- Closes the grease room of a shoulder reducer on the motor side and centres the motor on it. It stays in place when the motor is changed.
- Datum: the plate's motor-side face, z toward the reducer.
- Housing: recess of 252 mm bore, 10 mm deep; its floor is open inside 196 mm; six M8 threads on a 224 mm circle.
- Reducer case: 252 mm bore from z = 10 to 16.5. Its rotating carrier starts at z = 18.
- Motor adapter: spigot of 149.98 mm, 6 mm long; flat face 162 mm across; four M6 screws on a 174 mm circle, reaching 8 mm in.
- Motor: 14 kg, 40 Nm peak.
- Grease on one side, mist on the other; 60 a year.

Two bores of 252 mm meet round this plate, and only one may centre it. The 6 mm that stand in the reducer case are turned 0.02 mm under size; the 10 mm in the housing have 0.16 mm of play. The motor then follows the reducer, whatever the housing does.

It is turned from 6061 in one piece, 16 mm thick, with a 150 mm bore for the adapter's spigot. The M8 heads lie in counterbores 9 mm deep, clear of the carrier. The M6 threads are blind, with 4 mm of metal left under them, so they can't leak grease.

Two O-ring grooves in the motor-side face seal against the adapter and the housing floor, one on each side of the M6 circle.

The part in build123d (millimetres):

```python
"""Backplate. It closes the axis 2 reducer and is centred in its case, and stays in the barrel when the motor is changed."""

from typing import NamedTuple
from build123d import *

class Bolts(NamedTuple):
    """Socket screws, class 12.9, set with sealing thread locker: thread, length, what they clamp; then pitch circle, count and first angle, or a grid, or single places."""

    d: int
    length: int
    grip: float
    circle: float = 0
    count: int = 1
    start: float = 0
    grid: tuple = ()
    at: tuple = ()
    washer: tuple = (0, 0, 0)  # outside, bore, thickness

    @property
    def depth(self):
        return round(self.length - self.grip - self.washer[2] + 4 * PITCH[self.d])

    @property
    def counterbore(self):
        return max(SPOT[self.d], self.washer[0] + 2)

    def spots(self):
        if self.at:
            return Locations(*self.at)
        return GridLocations(*self.grid) if self.grid else PolarLocations(self.circle / 2, self.count, self.start)


WIDE_FIT = 0.16
CLOSE_FIT = 0.02  # what comes off the pilots that centre a motor on its reducer, which are turned to a gauge (g6 in H7)
EDGE = 0.5
PITCH = {3: 0.5, 4: 0.7, 5: 0.8, 6: 1, 8: 1.25, 10: 1.5, 12: 1.75, 16: 2}
CLEAR = {3: 3.4, 4: 4.5, 5: 5.5, 6: 6.6, 8: 9, 10: 11, 12: 13.5, 16: 17.5}  # ISO 273, medium
SPOT = {4: 8, 5: 10, 6: 11, 8: 15, 10: 18, 12: 20, 16: 26}  # counterbores, DIN 974
BACKPLATE_D, BACKPLATE_BORE, BACKPLATE_THICK, BACKPLATE_SEAT = 252, 150, 16, -10
BACKPLATE_BOLTS = Bolts(8, 20, 7, 224, 6)
ADAPTER_2_BOLTS = Bolts(6, 16, 8, 174, 4)  # a long key reaches them along the motor's sides
O_RINGS = {
    "ring": (358, 4), "sleeve": (103, 2), "adapter": (76, 3), "motor": (143, 3), "spigot": (153, 2), "backplate": (201, 3), "barrel": (255, 3),
    "hub": (100, 3), "carrier": (142, 2), "head": (180, 2), "wrist motor": (28, 2), "collar": (122, 2), "fork": (54, 2), "tilt 5": (98, 2), "tilt 6": (99, 2),
    "tail": (26, 1.5),
}
FLIP = Rot(180, 0, 0)


def up(z):
    return Pos(0, 0, z)


def outline(points, plane=Plane.XY, corner=0):
    """A closed sketch through the points, its corners rounded."""
    points = [tuple(p)[:2] for p in points]
    if sum(a[0] * b[1] - b[0] * a[1] for a, b in zip(points, points[1:] + points[:1])) < 0:
        points.reverse()
    with BuildSketch(plane) as sketch:
        Polygon(*points, align=None)
        if corner:
            fillet(sketch.vertices(), corner)
    return sketch.sketch


def half_section(start, *outside, bore=(), edge=EDGE):
    """Half the section of a round piece along z, from steps (diameter, up to), with its outside corners chamfered."""

    def flank(steps):
        points, z = [], start
        for d, to, *cone in steps:
            points += [(d / 2, to)] if cone else [(d / 2, z), (d / 2, to)]
            z = to
        return points

    corners = flank(outside) + flank(bore or [(0, outside[-1][1])])[::-1]
    corners = [Vector(p) for k, p in enumerate(corners) if p != corners[k - 1]]
    points = []
    for before, here, after in zip(corners[-1:] + corners, corners, corners[1:] + corners[:1]):
        back, on = before - here, after - here
        turn = on.normalized().cross(back.normalized()).Z
        if turn > 0.9 and here.X and edge and min(back.length, on.length) > 0.4:
            size = min(edge, 0.4 * back.length, 0.4 * on.length)
            points += [here + back.normalized() * size, here + on.normalized() * size]
        elif abs(turn) > 1e-6:
            points.append(here)
    return outline(points, Plane.XZ)


def turn(*steps, at=Location(), mode=Mode.ADD, **how):
    """Revolves a stepped section about the z axis of a frame."""
    revolve(at * half_section(*steps, **how), Axis(at), mode=mode)


def hole(d, depth, lead=0):
    """Holes down from the current locations, with a lead-in."""
    Cylinder(d / 2, depth, align=(Align.CENTER, Align.CENTER, Align.MAX), mode=Mode.SUBTRACT)
    if lead:
        Cone(d / 2, d / 2 + lead, lead, align=(Align.CENTER, Align.CENTER, Align.MAX), mode=Mode.SUBTRACT)


def tapped(bolts, face, depth=None):
    with Locations(face), bolts.spots():
        hole(bolts.d, depth or bolts.depth)


def clearance(bolts, face, thick=None):
    """Clearance holes from a face, counterbored down to the screws' grip if the piece is thicker."""
    with Locations(face), bolts.spots():
        hole(CLEAR[bolts.d], thick or bolts.grip)
        if thick and thick > bolts.grip:
            hole(bolts.counterbore, thick - bolts.grip)


def groove_size(ring):
    """Middle diameter, width and depth of an O-ring's face groove: 23% squeeze."""
    bore, cord = O_RINGS[ring]
    return bore + cord, cord + 1, round(0.77 * cord, 2)


def groove(ring, face):
    d, width, depth = groove_size(ring)
    turn(-depth, (d + width, 0), bore=[(d - width, 0)], edge=0, at=face, mode=Mode.SUBTRACT)


with BuildPart() as plate:
    turn(0, (BACKPLATE_D - WIDE_FIT, -BACKPLATE_SEAT), (BACKPLATE_D - CLOSE_FIT, BACKPLATE_THICK), bore=[(BACKPLATE_BORE, BACKPLATE_THICK)])
    clearance(BACKPLATE_BOLTS, up(BACKPLATE_THICK), BACKPLATE_THICK)
    tapped(ADAPTER_2_BOLTS, FLIP)
    for ring in ("spigot", "backplate"):
        groove(ring, FLIP)

result = plate.part
```
